The front cover of a wall-hung battery box slides on from the front. Design the strip inside each long edge of the case that its rim is screwed to.

Take x from the case's middle, y back from its front and z up from its bottom. The case's side sheet has its inner face at x 244. It starts at y 20.5 and is straight from z 25 to 775. The cover's front sheet ends at y 1.2, and its rim runs back to y 20 with its inner face at x 244.5. Five dimples in the rim reach in to x 244, at y 10 and z 50, 225, 400, 575 and 750, each with a countersunk M4 screw. A handle pocket begins at y 45.5. In transport the cover, 4.5 kg at 23.5 g, loads each of its sixteen screws with 65 N. Make 6,000 a year.

The cover needs threads behind its rim, on a face that continues the inside of the case. An angle of 1.2 mm DC01 gives that face. It is laser-cut, folded and spot-welded in, then coated with the case.

The long leg is 31.5 wide. Its rear 13 mm overlap the side sheet for the welds, and the rest stands out under the rim. The dimples have no clearance to the lip, so a square edge would catch them. The front edge is therefore bent inward to an outer radius of 2.4, which leads them on. The 8 mm return also stiffens this free edge between screws 175 apart.

Five holes of 5 mm give an M4 screw 0.5 mm of play all round. Square weld nuts, 7 across, sit behind them and clear the return by 3.3. The lip is 720 long, which carries it 10 past the end holes and stops it 15 short of the case's curved corners.

The model, in CadQuery:

```python
"""Side lip.

Drawn lying down: x runs along the lip from its middle, which is at z 400 in the case.
y is the case's own. The face toward the cover's rim lies on z = 0, which is 244 from
the case's middle, and z points out of the case.
"""

import cadquery as cq

HEIGHT = 800
CORNER = 25
COVER_T = 1.2
ARC_Z = HEIGHT / 2 - CORNER
SCREW_PITCH = 175
SCREW_Y = 10
SCREW_HOLE = 5
SIDE_SCREWS = 5
LIP_T, LIP_FRONT, LIP_REAR, LIP_RETURN, LIP_SHORT = COVER_T, 2, 33.5, 8, 15

length = 2 * (ARC_Z - LIP_SHORT)
screws = SIDE_SCREWS

# bends have LIP_T as inner radius
angle = (
    cq.Workplane("YZ")
    .moveTo(LIP_REAR, 0)
    .lineTo(LIP_FRONT + 2 * LIP_T, 0)
    .tangentArcPoint((-2 * LIP_T, -2 * LIP_T))
    .lineTo(LIP_FRONT, -LIP_RETURN)
    .lineTo(LIP_FRONT + LIP_T, -LIP_RETURN)
    .lineTo(LIP_FRONT + LIP_T, -2 * LIP_T)
    .tangentArcPoint((LIP_T, LIP_T))
    .lineTo(LIP_REAR, -LIP_T)
    .close()
    .extrude(length / 2, both=True)
)

holes = (
    cq.Workplane("XY", origin=(0, SCREW_Y, 0))
    .rarray(SCREW_PITCH, 1, screws, 1)
    .circle(SCREW_HOLE / 2)
    .extrude(LIP_T, both=True)
)

result = angle.cut(holes)
```
